- Covers the electronics behind the battery of a spraying drone, against rain, spray and sun. 1,200 a year.
- Datum: centre plane at ground level; x to the tail, z up.
- Tray below: rim at z 445, running from x 388, y ±184 to x 464, y ±60. Two posts at x 402, y ±42, top at z 502, take 3.5 mm tapping screws from below, through 4 mm holes. The tray drains through a 4 mm hole in its floor.
- Electronics: potted boards with IP67 sockets, up to z 502, within y ±88. The battery's blade connector, under the pack's connector housing, has no IP rating.
- Battery, lifted straight up: back at x 244, y ±120, with shoulders to y ±129 from x 162 to 232; connector housing to x 286, y ±52; thumb latch to x 304, y ±16, which needs finger room.
- Frame rails, outer face y ±190: top at z 483 at x 184, falling to 475 at x 226. Hinge castings reach z 481 at x 351.
- Comes off for service with a screwdriver.

Sun on a large visible shell points to ASA, which keeps its colour and toughness outdoors. It stands diluted spray, but the solvents in some concentrates craze it, so splashes of those must be rinsed off at once. At this volume it is injection moulded, with a 2.5 mm skin that thins to about 2.2 mm where the roof falls towards the tail.

A flat lid of this size would drum in the rotors' wash, so lengthwise creases fold the roof into facets and stiffen it without ribs. The shell is about 280 mm long and 383 mm wide, and its tail slopes down to meet the tray's rim.

The front is cut in steps round the battery: about 4.5 mm clear behind the pack and round the connector housing, and 12 mm behind the latch, so a thumb gets in. The pack should lift out with the cover in place, but a cut at y ±131 would pass its shoulders with only 1.3 mm on each side. The screws have 0.25 mm of play in the posts' holes, which lets the front edge swing by as much: 0.25 × 218 / 42 = 1.3 mm. So the cut beside the pack stands at y ±134, which leaves about 4 mm, and still 3 mm with the cover swung over.

The lower edge follows what lies beneath, about 2 mm above the rails and higher over the hinge castings, and drops to the tray's rim at the tail. Two bosses, 7.2 mm across at the tip, hang from the roof onto the posts. The screws enter from below, so the roof needs no screw holes. Rain and spray still get in through the gaps round the battery, so the electronics depend on their potting and sealed sockets, and the tray's drain hole must be kept open. The battery's connector is not sealed, and only the pack above shelters it: with the pack out, it must be kept covered from rain and spray, and it must be dry before a pack goes in.

The part in build123d (millimetres):

```python
"""Rear cover."""

from functools import cache
from math import radians, tan
from build123d import *

Z = Vector(0, 0, 1)
CUT, KEEP = Mode.SUBTRACT, Mode.INTERSECT


def point(place, x=0, y=0, z=0):
    return (place * Pos(x, y, z)).position


def way(place, direction):
    return point(place, *direction) - place.position


def both(size):
    return (-size, size)


SKIN = 2.5
REAR_RIM = 445
REAR_ROWS = [(176, (190, 527), (164, 541), (104, 545), (84, 555), (58, 566)),
             (240, (190, 521), (164, 535), (103, 541), (83, 552), (58, 563)),
             (305, (189, 507), (163, 521), (101, 530), (82, 542), (58, 555)),
             (385, (184, 476), (159, 491), (99, 505), (80, 517), (55, 530)),
             (470, (176, 432), (152, 448), (95, 466), (76, 478), (52, 491))]
REAR_PLAN = [(100, 220), (366, 220), (464, 60)]
REAR_EDGE = [(100, 503), (226, 477), (262, 478), (352, 484), (370, 470), (380, REAR_RIM), (600, REAR_RIM)]
REAR_TOWERS = [(402, s * 42, 502) for s in both(1)]


def xy(z=0):
    return Plane.XY.offset(z)


def xz(y=0):
    return Plane.XZ.offset(-y)


def yz(x=0):
    return Plane.YZ.offset(x)


def outline(corners, r=0):
    """A polygon; a third number at a corner is its radius."""
    flat = [tuple(c[:2]) for c in corners]
    if sum(a[0] * b[1] - a[1] * b[0] for a, b in zip(flat, flat[1:] + flat[:1])) < 0:
        flat.reverse()
    with BuildSketch() as s:
        Polygon(*flat, align=None)
        for c in corners:
            if radius := c[2] if len(c) > 2 else r:
                fillet(s.vertices().sort_by_distance((c[0], c[1], 0))[0], radius)
    return s.sketch


def whole(half):
    """An outline from its half on the +y side."""
    return [*half, *((c[0], -c[1], *c[2:]) for c in reversed(half))]


def inset(corners, wall):
    """The corners of a polygon moved inward by wall."""
    p = [Vector(*c[:2]) for c in corners]
    turn = 1 if sum(a.cross(b).Z for a, b in zip(p, p[1:] + p[:1])) > 0 else -1
    normals = [Z.cross(b - a).normalized() * turn for a, b in zip(p, p[1:] + p[:1])]
    return [tuple(c + (m + n) * (wall / (1 + m.dot(n))))[:2] for c, m, n in zip(p, normals[-1:] + normals, normals)]


def along_y(sketch, y0, y1, mode=Mode.ADD, taper=0):
    return pulled(xz(y0), sketch, y0 - y1, mode, taper)


def along_z(sketch, z0, z1, mode=Mode.ADD, taper=0):
    return pulled(xy(z0), sketch, z1 - z0, mode, taper)


def pulled(plane, sketch, amount, mode=Mode.ADD, taper=0):
    """Extrudes a sketch from a plane; with taper it narrows on its way."""
    faces = [f if amount > 0 else -f for f in (plane * sketch).faces()]
    return extrude(faces, abs(amount), taper=taper, mode=mode)


def turned(profile, place=Pos(), mode=Mode.ADD):
    """Revolves (radius, z) corners about the z axis of a place."""
    return revolve(place * (Plane.XZ * outline(profile)), Axis(place.position, way(place, Z)), mode=mode)


def rod(place, d, z0, z1, mode=Mode.ADD, taper=0):
    end = d / 2 - abs(z1 - z0) * tan(radians(taper))
    return turned([(0, z0), (d / 2, z0), (end, z1), (0, z1)], place, mode)


def ends(half):
    """A front view from its half on the +y side."""
    return [*half, *((-y, z) for y, z in reversed(half) if y)]


def canopy(rows, low, wall):
    """A body with creases along it, lofted through the rows; with wall, the room inside it."""
    sections = []
    for x, *half in rows:
        (y, z), crown = half[0], half[-1][1] + 3
        sections.append((yz(x) * outline(inset(ends([(y + (z - low) * tan(radians(2)), low), *half, (0, crown)]), wall))).face())
    with BuildPart() as p:
        loft(sections)
    return p.part


def below(edge):
    """All that lies under a cover's lower edge."""
    with BuildPart() as p:
        along_y(outline([*edge, (edge[-1][0], 200), (edge[0][0], 200)]), -400, 400)
    return p.part


def cover_bosses(towers, body):
    with BuildPart() as p:
        for tower in towers:
            rod(Pos(*tower), 8, 40, 0, taper=0.6)
        add(body(SKIN / 2), mode=KEEP)
        with BuildPart(mode=CUT):
            for tower in towers:
                rod(Pos(*tower), 3, 0, 40, taper=0.6)
            add(body(SKIN), mode=KEEP)
    return p.part


@cache
def rear_body(wall=0):
    with BuildPart() as p:
        add(canopy(REAR_ROWS, 400, wall))
        along_z(outline(inset(whole(REAR_PLAN), wall - 1)), REAR_RIM - 1 / tan(radians(5)), 600, KEEP, 5)
        along_y(outline(inset([(100, 380), (520, 380), (520, 405), (380, 575), (100, 575)], wall)), -250, 250, KEEP)  # tail facet
    return p.part


def battery_way():
    with BuildPart() as p:
        along_z(outline(whole([(100, 260), (184, 260), (184, 134), (249, 134), (249, 57), (291, 57), (291, 21), (316, 21)])), 600, 440, taper=0.6)
    return p.part


with BuildPart() as p:
    add(rear_body())
    add(rear_body(SKIN), mode=CUT)
    add(below(REAR_EDGE), mode=CUT)
    add(battery_way(), mode=CUT)
    add(cover_bosses(REAR_TOWERS, rear_body))

result = p.part
```
